Please design the second of four shafts in the hoist's gearbox. It takes its torque from a wheel and passes it on through a pinion, at 285 rpm in splash oil.

Stations along the shaft, from the casing's face:
- ball bearings 6304 (20 x 52 x 15 mm) at 112 to 127 and 210 to 225 mm;
- the driving wheel's hub at 176 to 206 mm, bore 30 mm with a keyway for an 8 x 7 key, and a loose spacer from there to the bearing;
- the driven wheel at 136 to 170 mm: 57 teeth, module 3, 10 degree right-hand helix, centre distance 115.8 mm. The ratio must be 3 to 1.

With 10 % overload the torque is 2190 / 15 = 146 N m, and the bearings carry 4.1 kN at the first station and 3.5 kN at the other. The shaft floats 0.3 mm endwise. One per hoist, 2000 a year.

A ratio of 3 to 1 against 57 teeth gives a pinion of 19. I cut it on the shaft itself. A separate pinion on a 30 mm seat would keep only 7 mm of steel between its keyway and the tooth roots.

The teeth carry 146 N m / 28.9 mm = 5 kN, so the shaft is 20MnCr5, turned, hobbed and case-hardened. The pinion is 38 mm wide, 2 mm more than its wheel at either end, and end float never takes away any contact.

The wheel is shrunk onto a seat 0.04 mm oversize. This fit carries the torque and the key backs it. A 38 mm collar beside the pinion sets the wheel's place. The undercut at that collar is 29 mm in diameter and sees 30 MPa in torsion.

Both ends are ground to 20 mm for the bearings. At the inner one the undercut leaves 19 mm, where 4.1 kN on a lever of 7.5 mm bends it with 46 MPa. The undercut at the other end is also 19 mm and is bent harder: it starts at 205.5 mm, so 3.5 kN has a lever of 12 mm and gives 62 MPa. Undercuts let the grinding wheel run out, and the other shoulders have 1 mm fillets.

The part in CadQuery (millimetres):

```python
"""Second shaft."""

from math import acos, atan, cos, degrees, pi, radians, sin, tan
import cadquery as cq

TIGHT = 0.04  # on a seat that is pressed
K6 = 0.012
RELIEF_WIDTH, RELIEF_DEPTH, RELIEF_ROOT = 2, 0.5, 0.5  # the undercut at a ground shoulder
SHAFT_FILLET, KEYWAY_FILLET = 1, 0.5
EDGE = 0.8  # chamfers at the ends of the shaft and its seats
BEARING_BORE, BEARING_WIDTH = 20, 15  # 6304
KEY_WIDTH, KEY_HEIGHT, KEY_DEPTH, KEY_LENGTH = 8, 7, 4, 25
HELIX, ROOT_FILLET = 10, 0.38  # degrees, and modules

MODULE, TEETH, PRESSURE_ANGLE = 3, 19, 20
PINION_START, PINION_END = 134, 172
BACKLASH = 0.06 * MODULE
PITCH_R = MODULE * TEETH / 2 / cos(radians(HELIX))
ROOT_R = PITCH_R - 1.25 * MODULE
TIP_R = PITCH_R + MODULE

COVER_BEARING_AT = 210
BRIDGE_BEARING_AT = 112
FIRST_HUB = (176, 206)
FIRST_KEY_AT = 191.5
FIRST_BORE = 30


def polar(r, angle):
    return cq.Vector(r * cos(radians(angle)), r * sin(radians(angle)))


def tooth_outline():
    """Involute teeth with rounded roots, the first on +x."""
    pressure = atan(tan(radians(PRESSURE_ANGLE)) / cos(radians(HELIX)))
    base = PITCH_R * cos(pressure)
    thickness = pi * PITCH_R / TEETH - BACKLASH

    def half_angle(r):
        roll = acos(min(base / r, 1))
        return degrees(thickness / (2 * PITCH_R) + tan(pressure) - pressure - tan(roll) + roll)

    run = ROOT_FILLET * MODULE
    foot, toe = ROOT_R + run, half_angle(ROOT_R) + degrees(run / ROOT_R)
    radii = [foot + share * (TIP_R - foot) for share in (0, 0.2, 0.45, 0.7, 1)]
    edges = []
    for k in range(TEETH):
        centre = k * 360 / TEETH
        right = [polar(r, centre - half_angle(r)) for r in radii]
        left = [polar(r, centre + half_angle(r)) for r in radii]
        edges += [
            cq.Edge.makeTangentArc(polar(ROOT_R, centre - toe), polar(1, centre - toe + 90), right[0]),
            cq.Edge.makeSpline(right),
            cq.Edge.makeLine(right[-1], left[-1]),
            cq.Edge.makeSpline(left),
            cq.Edge.makeTangentArc(polar(ROOT_R, centre + toe), polar(1, centre + toe - 90), left[0]),
            cq.Edge.makeLine(polar(ROOT_R, centre + toe), polar(ROOT_R, centre + 360 / TEETH - toe)),
        ]
    return cq.Wire.assembleEdges(edges)


# Radii of the steps, and the stations where the bearing and hub seats end
bearing_r = (BEARING_BORE + K6) / 2
collar_r = 28 / 2
core_r = ROOT_R - 0.05  # the step that lies under the teeth
shoulder_r = 38 / 2
hub_r = (FIRST_BORE + TIGHT) / 2
bridge_end = BRIDGE_BEARING_AT + BEARING_WIDTH
hub_start, hub_end = FIRST_HUB[0], FIRST_HUB[1] - 0.5
shaft_end = COVER_BEARING_AT + BEARING_WIDTH

shaft = (
    cq.Workplane("XZ")
    .moveTo(0, BRIDGE_BEARING_AT)
    # bridge bearing seat
    .lineTo(bearing_r - EDGE, BRIDGE_BEARING_AT)
    .lineTo(bearing_r, BRIDGE_BEARING_AT + EDGE)
    .lineTo(bearing_r, bridge_end - RELIEF_WIDTH - RELIEF_DEPTH)
    .lineTo(bearing_r - RELIEF_DEPTH, bridge_end - RELIEF_WIDTH)
    .lineTo(bearing_r - RELIEF_DEPTH, bridge_end - RELIEF_ROOT)
    .tangentArcPoint((RELIEF_ROOT, RELIEF_ROOT))
    # collar, pinion core and hub shoulder
    .lineTo(collar_r, bridge_end)
    .lineTo(collar_r, PINION_START - SHAFT_FILLET)
    .tangentArcPoint((SHAFT_FILLET, SHAFT_FILLET))
    .lineTo(core_r, PINION_START)
    .lineTo(core_r, PINION_END)
    .lineTo(shoulder_r + SHAFT_FILLET, PINION_END)
    .tangentArcPoint((-SHAFT_FILLET, SHAFT_FILLET))
    .lineTo(shoulder_r, hub_start)
    # seat of the first wheel
    .lineTo(hub_r - RELIEF_DEPTH + RELIEF_ROOT, hub_start)
    .tangentArcPoint((-RELIEF_ROOT, RELIEF_ROOT))
    .lineTo(hub_r - RELIEF_DEPTH, hub_start + RELIEF_WIDTH)
    .lineTo(hub_r, hub_start + RELIEF_WIDTH + RELIEF_DEPTH)
    .lineTo(hub_r, hub_end - EDGE)
    .lineTo(hub_r - EDGE, hub_end)
    # cover bearing seat
    .lineTo(bearing_r - RELIEF_DEPTH + RELIEF_ROOT, hub_end)
    .tangentArcPoint((-RELIEF_ROOT, RELIEF_ROOT))
    .lineTo(bearing_r - RELIEF_DEPTH, hub_end + RELIEF_WIDTH)
    .lineTo(bearing_r, hub_end + RELIEF_WIDTH + RELIEF_DEPTH)
    .lineTo(bearing_r, shaft_end - EDGE)
    .lineTo(bearing_r - EDGE, shaft_end)
    .lineTo(0, shaft_end)
    .close()
    .revolve(360, (0, 0, 0), (0, 1, 0))
)

keyseat = (
    cq.Workplane("YZ", origin=(FIRST_BORE / 2 - KEY_DEPTH, 0, FIRST_KEY_AT))
    .slot2D(KEY_LENGTH, KEY_WIDTH, 90)
    .extrude(KEY_HEIGHT)
    .faces("<X")
    .edges()
    .fillet(KEYWAY_FILLET)
)

width = PINION_END - PINION_START
teeth = (
    cq.Workplane("XY")
    .add(tooth_outline())
    .toPending()
    .twistExtrude(width, -degrees(width * tan(radians(HELIX)) / PITCH_R))
    .translate((0, 0, PINION_START))
)

result = shaft.cut(keyseat).union(teeth)
```
